A vacuum nozzle that lands on the work before the screwdriver's bit rides on this bracket, sprung over 20 mm. Datum: the tool plate's front face and lower edge, on its centreline. A guide block, 27 mm wide with its face 13 mm ahead, has four M3 threads on 20 x 20 around height 24. Rest pads at ±21 mm, 6.8 ahead, have their tops at 11; stop legs above them end at 50, and 9 mm springs press down out of those legs. The tool plate's side flanges stand 57 mm apart and reach 15 ahead; the driver's bracket begins at height 61. The bit's axis is 48 mm ahead. Sleeve and nozzle together hang 61 mm below their seat, and the tip belongs at -80. The sleeve's M10 spigot is 13 mm long, takes a 5 mm nut and needs 0.3 mm of play all round to centre on the bit. The driver's chuck ends at 17. The nozzle pushes up with 22 N. 200 a year.

The tip's height puts the sleeve's seat at -19, so the bracket reaches down past the tool plate and ends in a forward foot. Raised by 20 mm, the spigot's top comes to 14, 3 mm under the chuck.

I mill it from one block of 6061, because the foot must stay square to the guide. The back is 6 mm thick, with the four M3 heads sunk into it. It is 56 wide, 0.5 mm clear of each flange, and its top at 40 rises to 60, 1 mm under the driver's bracket. Two ears reach back beside the guide block. They span heights 11 to 30, resting on the pads and meeting the stop legs after exactly 20 mm. Each has a 3 mm deep pocket for its spring. The right ear lies against the block's side and squares the bracket.

The foot is 24 wide and 7 thick, which with the 5 mm nut leaves 1 mm of spigot. 22 N at 29 mm from its root gives about 3 MPa. Its hole is 10.6 mm, for the play that the sleeve needs.

The part in build123d (millimetres):

```python
"""Nozzle bracket."""

from build123d import *

CLEAR = {3: 3.4, 4: 4.5, 5: 5.5, 6: 6.6, 8: 9}
BORE = {3: 6.5, 4: 8, 5: 10, 6: 11}
BLOCK_12 = dict(top=13, gap=3, w=27, long=45.4, steel=32.4, along=20, across=20, deep=3.5)
TOOL_W = 56
FLOAT, NOZZLE_FLOAT = 15, 20  # the nozzle leads the bit by the difference
STAGE_RAIL_L, STAGE_Z = 142, (24, 102)  # one rail, and the middles of the nozzle's and the driver's block
BAR_H = 8
LEG_L = 19
EAR_U = 14.5
BAR_Z = (69, STAGE_RAIL_L)
PAD_H = 3
REST_Z = (BAR_H, BAR_Z[0] + BAR_H)  # the seats of the pads that the brackets' ears rest on
EAR_Z = [(rest + PAD_H, bar - LEG_L - stroke) for rest, bar, stroke in zip(REST_Z, BAR_Z, (NOZZLE_FLOAT, FLOAT))]
SPRING_D = 9
SPRING_U = 21
SPRING_Y = -6.8
POCKET = 3
BRACKET_T = 6
BRACKET_TOP = 16
BIT_Y = -48
FOOT_Z, FOOT_T, FOOT_W, FOOT_R = -19, 7, 24, 9
SLEEVE_SPIGOT = 10
SLEEVE_PLAY = 0.3  # the sleeve centres itself on the bit before its nut is tightened
UP = (0, 0, 1)
DOWN = (0, 0, -1)
REAR = (0, 1, 0)
CUT = Mode.SUBTRACT


def both(size):
    return (-size / 2, size / 2)


def grid(a, b):
    """The four corners of a hole pattern."""
    return [(x, y) for x in both(a) for y in both(b)]


def slab(x, y, z, mode=Mode.ADD):
    """A box between two values on each axis."""
    with Locations((min(x), min(y), min(z))):
        Box(max(x) - min(x), max(y) - min(y), max(z) - min(z), align=Align.MIN, mode=mode)


def rod(d, start, way, length, mode=Mode.ADD):
    with Locations(Plane(start, z_dir=way)):
        Cylinder(d / 2, length, align=(Align.CENTER, Align.CENTER, Align.MIN), mode=mode)


def holes(points, way, d, depth):
    with Locations(*[Plane(p, z_dir=way) for p in points]):
        Cylinder(d / 2, depth, align=(Align.CENTER, Align.CENTER, Align.MIN), mode=CUT)


def counterbored(points, way, m, depth, sink):
    holes(points, way, CLEAR[m], depth)
    holes(points, way, BORE[m], sink)


def outline(points, plane=Plane.XY):
    """A closed sketch through (x, y) or (x, y, corner radius)."""
    with BuildSketch() as sketch:
        Polygon(*[p[:2] for p in points], align=None)
        for radius in sorted({p[2] for p in points if len(p) > 2}):
            fillet([sketch.vertices().sort_by_distance(p[:2])[0] for p in points if p[2:] == (radius,)], radius)
    return plane * sketch.sketch


def prism(points, plane, length, mode=Mode.ADD):
    extrude(outline(points, plane), amount=length, dir=plane.z_dir, mode=mode)


def mirrored(half):
    """A whole outline from its half at positive x."""
    return half + [(-p[0], *p[1:]) for p in reversed(half)]


def block_holes(block):
    return grid(block["along"], block["across"])


BRACKET_BACK = -BLOCK_12["top"]
BRACKET_FRONT = BRACKET_BACK - BRACKET_T
STAGE_SCREWS = [(u, z) for z, u in block_holes(BLOCK_12)]
SPRINGS_AT = [(u, SPRING_Y) for u in (-SPRING_U, SPRING_U)]


def sprung_back(stage, ears, corners):
    """A bracket's back, down to these corners, and two ears for its springs and stops; the right ear lies against the guide block."""
    prism(mirrored([(TOOL_W / 2, stage + BRACKET_TOP), *corners]), Plane.XZ.offset(-BRACKET_BACK), BRACKET_T)
    for inner, outer in ((-EAR_U, -TOOL_W / 2), (BLOCK_12["w"] / 2, TOOL_W / 2)):
        slab((inner, outer), (BRACKET_BACK, -0.8), ears)
    holes([(u, y, ears[1]) for u, y in SPRINGS_AT], DOWN, SPRING_D + 0.4, POCKET)
    counterbored([(u, BRACKET_FRONT, stage + z) for u, z in STAGE_SCREWS], REAR, 3, BRACKET_T, 3.2)


with BuildPart() as bracket:
    sprung_back(STAGE_Z[0], EAR_Z[0], [(TOOL_W / 2, FOOT_Z, FOOT_R)])
    slab(both(FOOT_W), (BIT_Y - FOOT_W / 2, BRACKET_FRONT), (FOOT_Z, FOOT_Z + FOOT_T))
    rod(SLEEVE_SPIGOT + 2 * SLEEVE_PLAY, (0, BIT_Y, FOOT_Z), UP, FOOT_T, CUT)

result = bracket.part
```
